- The hollow pivot on the undriven side of a robot's tilting wrist. It turns 280 degrees at up to 340 degrees a second.
- Datum: the wrist housing's flat side face, height 0, outward positive. The housing has a 24 mm bore there, through its 13 mm aluminium wall.
- A lip seal for a 45 mm shaft sits from 4.2 to 8.2 mm; its lip touches from 4.7 mm.
- A 45 × 58 × 7 ball bearing sits from 9 to 16 mm. Its inner ring must be held from outside.
- Seal and bearing are already in the fork when this part goes in from outside.
- Flat cables pass through, in a plastic lining that needs a 20 mm bore. Keep clear beyond 20 mm.
- Radial load: 140 N m over 111 mm between bearings, 1.3 kN at peak.
- 1,500 a year.

Going in from outside decides the shape: the diameters must grow outward. A 4 mm long pilot, 23.96 mm across, centres the piece in the housing. It has 0.04 mm of play there, so the screws' clamp must carry the 1.3 kN by friction: four M4 of class 8.8, tightened to 3.9 kN each, hold 2.3 kN at a friction of 0.15. The pilot only catches the piece if it slips. Then comes the 45 mm journal for seal and bearing, 0.003 under size so that it pushes in by hand. A 49 mm flange, 3 mm thick, holds the bearing's inner ring.

The journal begins with a 25 degree cone from 41.5 mm. It reaches full size after 3.75 mm, short of where the lip runs, so the lip is opened without being cut.

Four M4 screws on a 33 mm circle fit between the 20 mm bore and the journal's surface. Their heads are sunk 2 mm below the outer face, away from the cables.

It is turned from C45 with pilot and journal in one chucking. The seal's track is hardened and the journal ground.

CAD program (FreeCAD, mm):

```python
"""Trunnion."""

import math
import FreeCAD as App
import Part
from FreeCAD import Vector

CLEARANCE = 4.5
COUNTERBORE = 8
SLIP = 0.04
PUSH = 0.003
SEAL_CONE, CONE_TIP = 25, 41.5  # DIN 3760: angle and small end of the cone on a shaft that enters a lip seal

edge = 0.5
spigot = 24 - SLIP
shaft = 45 - PUSH
flange = 49
bore = 20
grip = 13
sink = 7  # height of the counterbore or spot face over the head's seat


def spin(points):
    """Revolves a closed run of (diameter, z) about the z axis."""
    corners = [Vector(d / 2, 0, z) for d, z in points]
    half = Part.Face(Part.makePolygon(corners + corners[:1]))
    return half.revolve(Vector(0, 0, 0), Vector(0, 0, 1), 360)


trunnion = spin([
    (spigot - 2 * edge, -4),
    (spigot, -4 + edge),
    (spigot, 0),
    (CONE_TIP, 0),
    (shaft, (shaft - CONE_TIP) / 2 / math.tan(math.radians(SEAL_CONE))),
    (shaft, 16),
    (flange - 2 * edge, 16),
    (flange, 16 + edge),
    (flange, 19 - edge),
    (flange - 2 * edge, 19),
    (bore + 2 * edge, 19),
    (bore, 19 - edge),
    (bore, -4 + edge),
    (bore + 2 * edge, -4),
])

holes = []
for angle in (45, 135, 225, 315):
    x = 33 / 2 * math.cos(math.radians(angle))
    y = 33 / 2 * math.sin(math.radians(angle))
    holes.append(Part.makeCylinder(CLEARANCE / 2, grip + 1, Vector(x, y, -0.5)))
    holes.append(Part.makeCylinder(COUNTERBORE / 2, sink, Vector(x, y, grip)))

result = trunnion.cut(holes).removeSplitter()
Part.show(result)
```
